Between a robot's forearm and its tilting hand sits the wrist body, which also houses two pairs of mitre gears. Datum: the wrist centre; x forward along the forearm, z along the tilt axis; mm.

- Forearm reducer: face x −202, flange 136, twelve M6 on 114, dowel 6 at y 57, z 0.
- A bearing cartridge of 72 enters that face, with a collar of 79.5 x 5; it must not turn.
- Tilt reducer: face z 48, spigot 72, nine M8 on 96, dowel 8.
- Shaft cartridge: face z −48, pilot 45, four M5 on 55, O-ring 63 x 2.
- Gears meet at the centre; the largest is 67 across.
- The hand's fork swings past at z = ±51.
- Peak 610 N m about either axis.
- Zeroing holes of 6; grease-tight; light. 300 a year.

A light, hollow, grease-tight piece with bores on two crossing axes suits a casting. I use A356 in T6, sand cast round one core that forms both the neck and the gear room.

The form is a drum of 120 mm on the tilt axis and a neck back to the flange. The drum's faces stand at z = ±48, which leaves 3 mm to the fork on each side. Inside, the neck is 71 across, about 2 mm clear of the largest gear all round.

Its thinnest side wall is about 6.5 mm. With 610 N m across it, the stress is only about 12 MPa, so stiffness and sound metal decide the wall. A rib on each side stiffens the neck, but stops 13 mm short of the flange, which is 14 mm thick. There the neck carries the load alone, with walls of about 12 mm.

The tilt reducer's bore runs 84 deep, so that its gear goes in with it. The far wall keeps 12 mm for the cartridge's pilot and threads. A grease port and a set screw that locks the bearing cartridge enter from the −z side.

The model, in build123d:

```python
"""Wrist body."""

import functools
import math
from bisect import bisect
from itertools import accumulate
from build123d import *

FOREARM = 1015
PILOT_PLAY = 0.04
NIP = 0.02
LEAD_IN = 0.8
CLEARANCE = {3: 3.4, 4: 4.5, 5: 5.5, 6: 6.6, 8: 9, 10: 11, 12: 13.5, 16: 17.5, 20: 22}
DOWELS, DOWEL_PLAY = {6: (16, 8), 8: (20, 11)}, 0.2  # diameter: length, pressed length; a spigot centres each joint, the dowel only clocks it
DRAFT, STOCK = 1.2, 3
GROOVES = {1.5: (2.1, 1.15), 2: (2.7, 1.55), 2.5: (3.4, 2)}  # O-rings, cord: width and depth of the groove
RINGS = {"J1 case": (310, 2.5), "J1 carrier": (312, 2.5), "J1 screw": (20, 2.5), "Tube": (65.5, 2.5), "J2 case": (255, 2.5), "J3 case": (204, 2.5), "J3 carrier": (122, 2.5), "Main motor": (120, 2.5),
         "Wrist motor": (100, 2.5), "Motor plate": (228, 2.5), "J4 case": (140, 2.5), "J4 carrier": (90, 2.5), "J5 case": (140, 1.5), "J5 carrier": (108, 1.5), "Wrist cover": (168, 2), "Cartridge": (63, 2),
         "J6 case": (95, 2.5), "Vacuum block": (78, 2.5), "Tube flange": (74, 2.5), "J3 port": (14, 2.5), "J2 port": (40, 2.5), "Sump": (288, 2.5)}  # bore, cord
PLUG_D = 10
PLUG_TAP = 10
GAUGE_D, GAUGE_DEEP = 6, 8
TOP = (Align.CENTER, Align.CENTER, Align.MAX)
FLIP = Rot(180, 0, 0)
ALONG_X, AGAINST_X = Rot(0, 90, 0), Rot(0, -90, 0)
FAR = Rot(-90, 0, 0)


def polar(r, angle, centre=(0, 0)):
    return (centre[0] + r * math.cos(math.radians(angle)), centre[1] + r * math.sin(math.radians(angle)))


def ring(r, count, start=0.0, centre=(0, 0)):
    return [polar(r, start + 360 * k / count, centre) for k in range(count)]


def up(z):
    return Pos(0, 0, z)


FOREARM_END = 778
J4_FACE = 35
J4_CARRIER_SCREWS = [polar(57, side + a) for side in (0, 180) for a in (-50, -30, -10, 10, 30, 50)]
J4_DOWEL = (0, 57)
WRIST_REAR, WRIST_FLANGE, WRIST_FLANGE_T = FOREARM_END + J4_FACE - FOREARM, 136, 14
WRIST_DRUM_R, WRIST_HALF, WRIST_BORE, WRIST_FLOOR = 60, 48, 72, -36
J5_CARRIER_SCREWS = [polar(48, a) for a in (-116, -87, -58, -29, 0, 29, 58, 87, 116)]
CARTRIDGE_PILOT = 45
CARTRIDGE_SCREWS = ring(27.5, 4, 45)
J5_DOWEL = polar(48, 145)
WRIST_GAUGES = [Pos(WRIST_REAR + WRIST_FLANGE_T / 2, 0, WRIST_FLANGE / 2), Pos(0, WRIST_DRUM_R, 14) * FAR]  # J4, J5
MITRE_PORT = (Pos(-120, 0, -46) * FLIP, 14)
CARTRIDGE_LOCK = Pos(WRIST_REAR + 26, 0, -(WRIST_BORE - PILOT_PLAY) / 2) * FLIP
LOCK_TAP = 13


def drill(place, points, d, depth):
    """Holes from the plane of place, into its -z."""
    with Locations(*[place * Pos(*p) for p in points]):
        Cylinder(d / 2, depth, align=TOP, mode=Mode.SUBTRACT)


def bore(place, d, depth):
    """A fitting bore with its lead-in."""
    with Locations(place):
        Cylinder(d / 2, depth, align=TOP, mode=Mode.SUBTRACT)
        Cone(d / 2, d / 2 + LEAD_IN, LEAD_IN, align=TOP, mode=Mode.SUBTRACT)


def face_off(place, d, high=30, inner=0):
    """Takes away what stands above the plane of place, in a circle or ring."""
    add(place * turned([(d, 0, high)], [(inner, 0, high)] if inner else [], 0), mode=Mode.SUBTRACT)


def o_ring_groove(place, name):
    """In the face at place, which looks along its z."""
    (inside, cord), (width, deep) = RINGS[name], GROOVES[RINGS[name][1]]
    face_off(place * up(-deep), inside + cord + width, deep, inside + cord - width)


def dowel_hole(place, at, d, loose=False, play=DOWEL_PLAY):
    """The hole that a dowel is pressed into, or the one that it enters."""
    length, pressed = DOWELS[d]
    drill(place, [at], *((d + play, length - pressed + 1) if loose else (d - NIP, pressed)))


def gauge_holes(*places):
    for place in places:
        drill(place * up(1), [(0, 0)], GAUGE_D, GAUGE_DEEP + 1)


def port(place, length):
    """A drilled way with a plug's thread at its mouth."""
    drill(place * up(3), [(0, 0)], PLUG_D, PLUG_TAP + 3)
    drill(place, [(0, 0)], PLUG_D - 1, length)


def contour(steps, edge, sign):
    """(r, z) along steps (d, z0, z1) or tapers (d0, d1, z0, z1), with the edges that stand out broken."""
    spans = [(s[0] / 2, s[-3] / 2, s[-2], s[-1]) for s in steps]
    points = []
    for k, (r0, r1, z0, z1) in enumerate(spans):
        before = sign * (r0 - spans[k - 1][1]) if k else math.inf
        after = sign * (r1 - spans[k + 1][0]) if k + 1 < len(spans) else math.inf
        start = [(r0 - sign * edge, z0), (r0, z0 + edge)] if edge and r0 and r0 == r1 and before > 2.5 * edge else [(r0, z0)]
        end = [(r1, z1 - edge), (r1 - sign * edge, z1)] if edge and r1 and r0 == r1 and after > 2.5 * edge else [(r1, z1)]
        points += [p for p in start + end if not points or p != points[-1]]
    return points


def contours(outside, inside=(), edge=0.5):
    """The outer and the inner contour of a round piece; a bore of 0 is solid metal."""
    return contour(outside, edge, 1), contour(inside or [(0, outside[0][-2], outside[-1][-1])], edge, -1)


def revolved(points):
    with BuildPart() as part:
        with BuildSketch(Plane.XZ):
            Polygon(*points, align=None)
        revolve(axis=Axis.Z)
    return part.part


def turned(outside, inside=(), edge=0.5):
    outer, inner = contours(outside, inside, edge)
    return revolved(outer + inner[::-1])


def outline(points, radius=0):
    """A polygon with rounded corners; a third number gives a corner its own radius."""
    turn = sum(a[0] * b[1] - b[0] * a[1] for a, b in zip(points, [*points[1:], points[0]]))
    with BuildSketch() as sketch:
        Polygon(*[p[:2] for p in (points if turn > 0 else points[::-1])], align=None)
        for p in points:
            if r := p[2] if len(p) > 2 else radius:
                fillet(sketch.vertices().sort_by_distance((p[0], p[1], 0))[0], r)
    return sketch.face()


def slab(face, z0, z1, draft=0):
    """The face drawn from z0 to z1, narrowing by the draft."""
    start = face.moved(up(z0))
    if z1 < z0:
        start = Face(start.wrapped.Complemented())
    return Solid.extrude_taper(start, (0, 0, z1 - z0), draft) if draft else Solid.extrude(start, (0, 0, z1 - z0))


def drafted(face, z0, z1, mid=0):
    """Both halves of a cast prism that is parted at mid."""
    return [slab(face, mid, z, DRAFT) for z in (z0, z1) if z != mid]


def cone(r, z0, z1, centre=(0, 0), draft=DRAFT):
    """A cast boss of r at z0, narrowing toward z1."""
    tip = r - abs(z1 - z0) * math.tan(math.radians(draft))
    return Solid.make_cone(r, tip, abs(z1 - z0), Plane((*centre, z0), x_dir=(1, 0, 0), z_dir=(0, 0, z1 - z0)))


def softened(solid, radius, axis=Axis.Z, end=-1):
    """The solid with the edges of its first or last face rounded."""
    return solid.fillet(radius, solid.faces().sort_by(axis)[end].outer_wire().edges())


def section(x, y0, y1, z0, z1, n, mid, slope, side):
    """The outline across X at x: y0 to y1 wide at height mid, z0 to z1 high. n: 2 an ellipse, 3 full, 6 nearly square; (above, below) if they differ. Both halves lean in from mid by slope, the draft."""
    y, half, edges = (y0 + y1) / 2, (y1 - y0) / 2, []
    for high, power in zip((z1 - mid, z0 - mid), n if isinstance(n, tuple) else (n, n)):
        if abs(high) < 1e-6:
            edges.append(Edge.make_line((x, y1, mid), (x, y0, mid)))
            continue
        lean = min(slope * abs(high), 0.6 * half)
        turns = [k * math.pi / 400 for k in range(401)]
        rise = [abs(math.sin(t)) ** (2 / power) if 0 < k < 400 else 0 for k, t in enumerate(turns)]
        fine = [Vector(x, y + (half - lean * r) * math.copysign(abs(math.cos(t)) ** (2 / power), math.cos(t)), mid + high * r) for t, r in zip(turns, rise)]
        run = [0, *accumulate((b - a).length for a, b in zip(fine, fine[1:]))]
        spots = [(bisect(run, s := run[-1] * k / 12) - 1, s) for k in range(1, 12)]
        points = [fine[0], *(fine[i] + (fine[i + 1] - fine[i]) * ((s - run[i]) / (run[i + 1] - run[i])) for i, s in spots), fine[-1]]
        ways = [Vector(0, -lean, way * high).normalized() * (run[-1] / 12) for way in (1, -1)]
        edges.append(Edge.make_spline(points, ways, parameters=list(range(13)), scale=False))
    return Wire([edges[side < 0], Edge.make_line((x, y0, mid), (x, y1, mid))] if side else edges)


def rounded(s, depth, how):
    """Rows that close the end s over depth: a "dome", a barrel about "y" or "z" (which narrows at its tip, for draft), or "flat" with an edge of that radius."""
    x, y0, y1, z0, z1, n, mid = s
    y, out = (y0 + y1) / 2, []
    for f in (0.12, 0.2, 0.3, 0.4, 0.5, 0.6, 0.7, 0.8, 0.87, 0.93, 0.97, 0.99, 1):
        fy, fz = {"dome": (f, f), "y": (1, f), "z": (f, 1 - (1 - f) ** 4 * 1.3), "flat": (1, 1)}[how]
        edge = abs(depth) * (1 - f) * (how == "flat")
        out.append((x + depth * (1 - math.sqrt(1 - f * f)), y + (y0 - y) * fy + edge, y + (y1 - y) * fy - edge, mid + (z0 - mid) * fz + edge, mid + (z1 - mid) * fz - edge, n, mid))
    return out


def even(rows):
    """Rows at even steps, on curves that pass through the given ones and never overshoot them: a loft through uneven sections bulges."""
    flat = [(*r[:5], *(r[5] if isinstance(r[5], tuple) else (r[5], r[5])), r[6]) for r in rows]
    steps = [math.hypot(b[0] - a[0], max(abs(v - u) for u, v in zip(a[1:5], b[1:5]))) for a, b in zip(flat, flat[1:])]
    rates = [[(v - u) / h for u, v in zip(a, b)] for a, b, h in zip(flat, flat[1:], steps)]
    slopes = [rates[0], *([2 * p * q / (p + q) if p * q > 0 else 0 for p, q in zip(a, b)] for a, b in zip(rates, rates[1:])), rates[-1]]
    out, count = [], min(max(round(sum(steps) / 15), 20), 40)
    for i in range(count):
        s, k = i * sum(steps) / (count - 1), 0
        while k < len(steps) - 1 and s > steps[k]:
            s, k = s - steps[k], k + 1
        t, h = s / steps[k], steps[k]
        r = [(1 + 2 * t) * (1 - t) ** 2 * a + t * (1 - t) ** 2 * h * p + t * t * (3 - 2 * t) * b + t * t * (t - 1) * h * q for a, b, p, q in zip(flat[k], flat[k + 1], slopes[k], slopes[k + 1])]
        out.append((*r[:5], (r[5], r[6]), r[7]))
    return out


def laid(rows, wall, start, end, past):
    rows = [(*r[:5], r[5] if len(r) > 5 else 2.5, r[6] if len(r) > 6 else (r[3] + r[4]) / 2) for r in rows]
    if wall:
        slope = lambda k, i: (rows[min(k + 1, len(rows) - 1)][i] - rows[max(k - 1, 0)][i]) / (rows[min(k + 1, len(rows) - 1)][0] - rows[max(k - 1, 0)][0])
        rows = [(r[0], *(r[i] + wall * math.hypot(1, slope(k, i)) * (1 if i % 2 else -1) for i in range(1, 5)), *r[5:]) for k, r in enumerate(rows)]
    for way, how in ((1, start), (-1, end)):
        first, rest = (rows[0], rows[1:]) if way > 0 else (rows[-1], rows[-2::-1])
        first = (first[0] + way * (wall if how else -past * bool(wall)), *first[1:])
        rows = ((rounded(first, way * max(how[0] - wall, 1), how[1]) if how else [first]) + rest)[::way]
    return even(rows)


def body(rows, wall=0.0, start=None, end=None, side=0, past=1.0, draft=1.5, at=Plane.XY):
    """A smooth solid along X through rows (x, y0, y1, z0, z1, n, mid); n and mid may be left off; mid = z0 (a flat bottom) is for solid bodies with square or dome ends only.
    start, end: (depth, "dome", "y", "z" or "flat") closes that end inside the first or last x, round or with an edge radius, and the next row lies further in than depth; None cuts it square and leaves it open.
    With wall: the room inside, which runs past an open end. side: 1 or -1 gives only what lies above or below mid; a room then reaches 1 past it, so that a half shell is the one less the other. at: where X, Y and Z lie."""
    rows = [(*r[:6], r[6] - side * bool(wall)) for r in laid(rows, wall, start, end, past)]
    near = [(rows[max(k - 1, 0)], rows[min(k + 1, len(rows) - 1)]) for k in range(len(rows))]
    steep = [min(math.hypot(1, max(abs(b[1] - a[1]), abs(b[2] - a[2])) / (b[0] - a[0])), 4) for a, b in near]
    return Solid.make_loft([at * section(*r, math.tan(math.radians(draft)) * s, side) for r, s in zip(rows, steep)])


WRIST_NECK_R = 50


@functools.cache
def wrist_body_skin():
    """Parted on the plane z = 0."""
    x0, flange = WRIST_REAR, WRIST_FLANGE / 2
    rows = [(x0 + 10, -48, 48, -48, 48, 2, 0), (-165, -48, 48, -47, 47, 2.6, 0), (-120, -45, 45, -46, 46, 3.2, 0), (-80, -42, 42, -45, 45, 3.2, 0), (-30, -42, 42, -45, 45, 3.2, 0)]
    rib = outline([(x0 + 27, -68, 6), (x0 + 27, 68, 6), (-140, 66, 25), (-112, 36, 2), (-112, -36, 2), (-140, -66, 25)])
    with BuildPart() as part:
        add(body(rows, draft=DRAFT))
        add(ALONG_X * revolved([(0, x0 - 8), (flange, x0 - 1.5), (flange, x0 + WRIST_FLANGE_T + 1.5), (0, x0 + WRIST_FLANGE_T + 8)]))
        add([cone(WRIST_DRUM_R, 0, s * (WRIST_HALF + STOCK)) for s in (-1, 1)])
        add([softened(half, 5, end=end) for half, end in zip(drafted(rib, -24, 24), (0, -1))])
    return part.part


@functools.cache
def wrist_body_room():
    """The core of the neck and the mitre room, with its prints."""
    with BuildPart() as part:
        add(ALONG_X * turned([(66, WRIST_REAR - 45, WRIST_REAR + 32), (66, 71, WRIST_REAR + 32, WRIST_REAR + 38), (71, WRIST_REAR + 38, -10)], edge=0))
        add(cone(WRIST_BORE / 2 - 2, WRIST_FLOOR + 2, WRIST_HALF + 35, draft=0.5))
    return part.part


with BuildPart() as part:
    add(wrist_body_skin())
    add(wrist_body_room(), mode=Mode.SUBTRACT)
    rear = Pos(WRIST_REAR, 0, 0) * AGAINST_X
    face_off(rear, 150)
    drill(rear, [(0, 0)], 80, 5)
    bore(rear * up(-5), WRIST_BORE, 33)
    face_off(Pos(WRIST_REAR + WRIST_FLANGE_T, 0, 0) * ALONG_X, 150, 10, 2 * WRIST_NECK_R + 2)
    drill(rear, J4_CARRIER_SCREWS, CLEARANCE[6], WRIST_FLANGE_T)
    near, far = up(WRIST_HALF), up(-WRIST_HALF) * FLIP
    face_off(near, 130)
    bore(near, WRIST_BORE, WRIST_HALF - WRIST_FLOOR)
    drill(near, J5_CARRIER_SCREWS, 8, 22)
    face_off(far, 130)
    bore(far, CARTRIDGE_PILOT, WRIST_HALF + WRIST_FLOOR)
    drill(far, CARTRIDGE_SCREWS, 5, WRIST_HALF + WRIST_FLOOR)
    o_ring_groove(far, "Cartridge")
    dowel_hole(rear, J4_DOWEL, 6)
    dowel_hole(near, J5_DOWEL, 8)
    port(*MITRE_PORT)
    drill(CARTRIDGE_LOCK * up(LOCK_TAP), [(0, 0)], 4, LOCK_TAP + 1)
    gauge_holes(*WRIST_GAUGES)

result = part.part
```
